Please design the guide that keeps a closing spring and the bellows around it straight in a vacuum valve. Air fills the bellows, and its pressure can bow them sideways. Depths are from the flat face above, against which the spring holds this part.

- **Face above:** a ring from 28 to 37.9 mm, crossed by a 6 mm wide vent slot. The bellows breathe through its middle.
- **Plate bore round the top:** 38 mm, down to 10.5 mm.
- **Bellows:** 40 mm inside, starting at 9.5 mm, with thin steel folds.
- **Spring:** 33 mm outside, 3.4 mm wire, pressing with 210 N shut and 347 N open. Its lower seat is 91.5 mm down when shut and rises 30 mm.
- **On the axis:** a 20 mm bush, reaching down to 4 mm.

It must last 100,000 cycles without grease. The lower end stands beside metal baked at 150 °C with the valve shut. We need 2,000 a year, one per valve.

One thin sleeve can steer both parts: the spring inside it and the bellows outside. The folds may rub on it at every stroke, so I choose carbon-filled PTFE, which slides dry, is soft against thin steel and stands 150 °C. Without the filler it would wear many times faster. PTFE cannot be injection moulded like ordinary plastics, so the cup is turned from tube, the outside first while the wall is still thick.

The outside is 37.7 mm. It slips into the 38 mm bore and leaves the bellows 1.15 mm a side. The 34.5 mm inside gives the spring 0.75 mm a side.

The length is 59 mm. When the valve opens, the spring's lower seat rises to 61.5 mm, so 2.5 mm stays free. The cup then supports the upper 49.5 mm of the bellows.

A 2 mm floor takes the spring. From 28 to 33 mm, less the slot, the face above backs it: 347 N/225 mm² = 1.5 MPa, which is low for PTFE. Its 25 mm hole clears the bush and lets the bellows breathe.

The part in build123d (millimetres):

```python
"""Guide cup."""

from build123d import *

SEAM = 0.5
PLATE_BORE = 38
CUP_D, CUP_ID, CUP_L, CUP_FLOOR, CUP_HOLE_D = PLATE_BORE - 0.3, 34.5, 59, 2, 25  # keeps bellows and spring straight


def add_round(d, z0, z1, mode=Mode.ADD):
    with Locations((0, 0, (z0 + z1) / 2)):
        Cylinder(d / 2, abs(z1 - z0), mode=mode)


def cut_round(d, z0, z1):
    add_round(d, z0, z1, Mode.SUBTRACT)


def rims(piece, *places):
    """The round edges at each (diameter, z)."""
    return [e for e in piece.edges().filter_by(GeomType.CIRCLE) for d, z in places
            if abs(2 * e.radius - d) < 0.01 and (e.arc_center - (0, 0, z)).length < 0.01]


with BuildPart() as cup:
    add_round(CUP_D, -CUP_L, 0)
    cut_round(CUP_ID, -CUP_L, -CUP_FLOOR)
    Hole(CUP_HOLE_D / 2)
    chamfer(rims(cup, (CUP_D, -CUP_L), (CUP_ID, -CUP_L)), SEAM)

result = cup.part
```
